A small servo needs a lid underneath that protects its circuit board and traps its lead. It meets the case at a seam 6.5 mm above the underside, where the outline is 40.2 x 20.2 mm. Lips of the case, 0.65 thick and set in 0.65 from the outside, reach 0.8 mm below the seam. They run along both long sides and the end away from the lead, and stop 3 mm short of the screw centres.

The board, 36.6 x 16.6 mm, has its lower face at 2.7 and a connector hanging to 1.3. Four 2 mm screws come from below at (±17.6, ±7.6) from the middle; their heads are 3.5 across and 1.3 high and may not stand proud. The lead leaves through one end wall, centred 5.05 high, in a soft sleeve with a neck 5.6 wide and 3.3 high that has to be squeezed by 0.4. Expect dust and -10 to +65 °C; 30,000 are needed each year.

Height is the tight dimension: the connector leaves 1.3 mm under it, so the floor is 1.2 mm. The lid is injection moulded in PBT-GF30, with 1.3 mm walls and 0.6° of draft.

Each corner has a relief 1.4 mm deep, which sinks the 1.3 mm screw head. Above it a solid post runs up to the seam, so the screws clamp through plastic in compression. Inside, the room is stepped round the reliefs, and at least 1 mm of material stays between them and the board's space.

A rebate takes the lips with 0.05 mm of play at the side and 0.1 mm at the end, so the seam faces close first. The lead's notch is 5.6 wide and 2.9 high and opens at the seam. The lid is pushed up over the sleeve, and closing the case squeezes its neck by the 0.4 mm asked for. The lower edge has a 1 mm chamfer.

The part in CadQuery (millimetres):

```python
"""Bottom cover."""

import math
import cadquery as cq

LENGTH = 40
WIDTH = 20
CORNER_R = 2
LOWER_SEAM, UPPER_SEAM, SEAM_BREAK = 6.5, 23, 0.12
RELIEF, RELIEF_H, FOOT_BREAK = 4.3, 1.4, 1
DRAFT = 0.6  # the walls lean so that they leave the mould
WALL = 1.3
FLOOR = 1.2
INSIDE_R = 0.35
LIP_H = 0.8
REBATE = 0.65
LIP_PLAY = 0.05
MOULD_PLAY = 0.1
SCREW_X, SCREW_Y, POST_R = 17.6, 7.6, 2
SCREW_HOLE_D = 2.2
LEAD_Z = 5.05
NECK_W = 5.6
NECK_H = 2.9
LEAN = math.tan(math.radians(DRAFT))
LOWER_SWELL = (UPPER_SEAM - LOWER_SEAM) / 2 * LEAN  # the draft puts the nominal size at half the middle case's height
SEAM_DOWN = cq.Plane((0, 0, LOWER_SEAM), (1, 0, 0), (0, 0, -1))  # at the seam, facing the floor


def plan(swell):
    """The outline of the case, grown by swell."""
    return (
        cq.Sketch()
        .rect(LENGTH + 2 * swell, WIDTH + 2 * swell)
        .vertices()
        .fillet(CORNER_R + swell)
    )


def room(swell, post_r=POST_R):
    """The outline inside the walls, clear of the four screw posts, with its corners rounded."""
    x, y = SCREW_X - post_r, SCREW_Y - post_r
    at_posts = cq.selectors.BoxSelector((-x - 0.1, -y - 0.1, -1), (x + 0.1, y + 0.1, 1))
    return (
        cq.Sketch()
        .rect(LENGTH + 2 * swell, 2 * y)
        .rect(2 * x, WIDTH + 2 * swell)
        .clean()
        .vertices(at_posts)
        .fillet(post_r)
        .reset()
        .vertices(">X or <X or >Y or <Y")
        .fillet(2 * INSIDE_R)
        .reset()
    )


def hollow(swell, depth, post_r=POST_R):
    """A drafted room from the seam down, with its upright corners and its far edges rounded."""
    return (
        cq.Workplane(SEAM_DOWN)
        .placeSketch(room(swell, post_r))
        .extrude(depth, taper=DRAFT)
        .faces("<Z")
        .edges()
        .fillet(INSIDE_R)
    )


def bottom_cover_skin():
    skin = (
        cq.Workplane(SEAM_DOWN)
        .placeSketch(plan(LOWER_SWELL))
        .extrude(LOWER_SEAM, taper=DRAFT)
        .faces("<Z")
        .edges()
        .chamfer(FOOT_BREAK)
        .faces(">Z")
        .edges()
        .chamfer(SEAM_BREAK)
    )
    # corner reliefs for the screw heads
    reliefs = (
        cq.Workplane("XY")
        .rarray(LENGTH, WIDTH, 2, 2)
        .rect(2 * RELIEF, 2 * RELIEF)
        .extrude(RELIEF_H)
        .edges("|Z")
        .fillet(POST_R)
    )
    return skin.cut(reliefs)


inner = LOWER_SWELL - WALL
cover = bottom_cover_skin()

# the room for the board, stepped over the corner reliefs
ledge = RELIEF_H + 1
cover = cover.cut(hollow(inner, LOWER_SEAM - ledge))
cover = cover.cut(hollow(inner, LOWER_SEAM - FLOOR, POST_R + 0.9))

# rebate for the lips of the middle case
rebate_x = LENGTH / 2 + inner + LIP_PLAY
rebate_y = WIDTH / 2 + inner + LIP_PLAY
end_rebate = (
    cq.Workplane(SEAM_DOWN)
    .center(rebate_x, 0)
    .rect(2 * REBATE, 2 * (SCREW_Y - POST_R))
    .extrude(LIP_H + MOULD_PLAY)
)
side_rebates = (
    cq.Workplane(SEAM_DOWN)
    .pushPoints([(0, -rebate_y), (0, rebate_y)])
    .rect(2 * (SCREW_X - POST_R), 2 * REBATE)
    .extrude(LIP_H + MOULD_PLAY)
)
cover = cover.cut(end_rebate).cut(side_rebates)

neck = cq.Workplane("XY", origin=(-LENGTH / 2, 0, LEAD_Z - NECK_H / 2)).box(
    3 * WALL, NECK_W, NECK_H, centered=(True, True, False)
)
screw_holes = (
    cq.Workplane("XY")
    .rarray(2 * SCREW_X, 2 * SCREW_Y, 2, 2)
    .circle(SCREW_HOLE_D / 2)
    .extrude(LOWER_SEAM)
)
result = cover.cut(neck).cut(screw_holes)
```
